- Turns the lid of a robot's cargo hold, and ends its swing.
- Datum: the hinge shaft's axis, seen from the robot's right; angles from straight ahead, upward positive. The lid opens by 75 degrees in the positive sense.
- Shaft: steel, 12 mm, turns with this part. A loose spacer ring on it, 16 mm outside, bears on this part's left face.
- Drive pinion: 20 teeth, module 2, 20 degrees, 6 mm wide, 80 mm straight below the shaft.
- Fixed stop pin: 10 mm diameter, at radius 45 mm and −97 degrees. It must not touch while the lid is shut on its seal.
- Drive torque: 14 N m at most. A push of 100 N on the open lid's edge, 0.5 m out, goes into the stop.
- Damp bay under a gutter. 50 a year.

A centre distance of 80 mm with a 20-tooth pinion gives 60 teeth, and a swing of 75 degrees uses only a part of them. I keep 16 teeth over 90 degrees, so at least one is spare at each end.

At 14 N m the tooth force is 14 / 0.06 = 233 N. On 5 mm of S355 that is light, about 55 MPa at the root. At such slow speed teeth cut by laser will do, thinned by 0.12 mm for backlash.

The stop is an arc slot in the same plate, 10.6 mm wide. Its end meets the pin at 75 degrees, and at the shut end it runs one degree on, so the seal and not the pin stops the lid. The push of 50 N m puts 1.1 kN on the pin, or 22 MPa of bearing pressure. A lug beyond the last tooth leaves about 9 mm of metal behind the slot's end.

The bore is reamed to 12 mm, and the plate is welded to the shaft, all round but on its right face only, as the spacer bears on the left one. With a throat of 3 mm, the 50 N m put about 74 MPa on this weld. Plate and shaft are then nickel-plated together, since bare S355 would rust in the damp bay.

The model, in CadQuery:

```python
"""Lid sector. Z lies on the hinge's axis and points to the robot's right; X runs through the first tooth, which stands at -174 degrees while the lid is shut."""

import math
import cadquery as cq


def polar(radius, degrees, x=0, y=0):
    return x + radius * math.cos(math.radians(degrees)), y + radius * math.sin(math.radians(degrees))


HINGE_D = 12
LID_SWING = 75
MODULE = 2
SECTOR_TEETH = 60
SECTOR_SPAN = 90
SECTOR_FROM = -174
SECTOR_T = 5
BACKLASH = 0.12
STOP_PIN_D = 10
STOP_PIN_AT = (45, -97)


def teeth_face(teeth, count):
    """So many involute teeth of a 20 degree wheel, the first on +X, closed to the centre."""
    pitch = MODULE * teeth / 2
    base, root, tip = pitch * math.cos(math.radians(20)), pitch - 1.25 * MODULE, pitch + MODULE
    foot = max(base, root + 0.8)

    def unwound(radius):
        angle = math.acos(min(base / radius, 1))
        return math.tan(angle) - angle

    def point(radius, tooth, side):
        half = (math.pi * MODULE / 2 - BACKLASH) / (2 * pitch) + unwound(pitch) - unwound(radius) + (0.4 / root if radius == root else 0)
        return polar(radius, 360 * tooth / teeth + side * math.degrees(half))

    face = cq.Workplane("XY").moveTo(0, 0)
    for k in range(count):
        face = (
            face.lineTo(*point(root, k, -1))
            .lineTo(*point(foot, k, -1))
            .threePointArc(point(pitch, k, -1), point(tip, k, -1))
            .lineTo(*point(tip, k, 1))
            .threePointArc(point(pitch, k, 1), point(foot, k, 1))
            .lineTo(*point(root, k, 1))
        )
    return face.close()


reach, shut = STOP_PIN_AT[0], STOP_PIN_AT[1] - SECTOR_FROM

arm = (
    cq.Workplane("XY")
    .polyline([(0, 0), (0, -5), (reach + 11, -15), (reach + 12, 0)])
    .close()
    .extrude(SECTOR_T)
    .edges("|Z")
    .edges("<Y")
    .fillet(6)
)

# Curved slot for the stop pin
start, end = shut - LID_SWING + 0.3, shut + 1
slot_r = (STOP_PIN_D + 0.6) / 2
slot = (
    cq.Workplane("XY")
    .moveTo(*polar(reach + slot_r, start))
    .threePointArc(polar(reach + slot_r, (start + end) / 2), polar(reach + slot_r, end))
    .threePointArc(polar(slot_r, end + 90, *polar(reach, end)), polar(reach - slot_r, end))
    .threePointArc(polar(reach - slot_r, (start + end) / 2), polar(reach - slot_r, start))
    .threePointArc(polar(slot_r, start - 90, *polar(reach, start)), polar(reach + slot_r, start))
    .close()
    .extrude(SECTOR_T)
)

sector = (
    teeth_face(SECTOR_TEETH, SECTOR_SPAN * SECTOR_TEETH // 360 + 1)
    .extrude(SECTOR_T)
    .union(cq.Workplane("XY").circle(HINGE_D / 2 + 5).extrude(SECTOR_T))
    .union(arm)
    .cut(cq.Workplane("XY").circle(HINGE_D / 2).extrude(SECTOR_T))
    .cut(slot)
)

result = sector
```
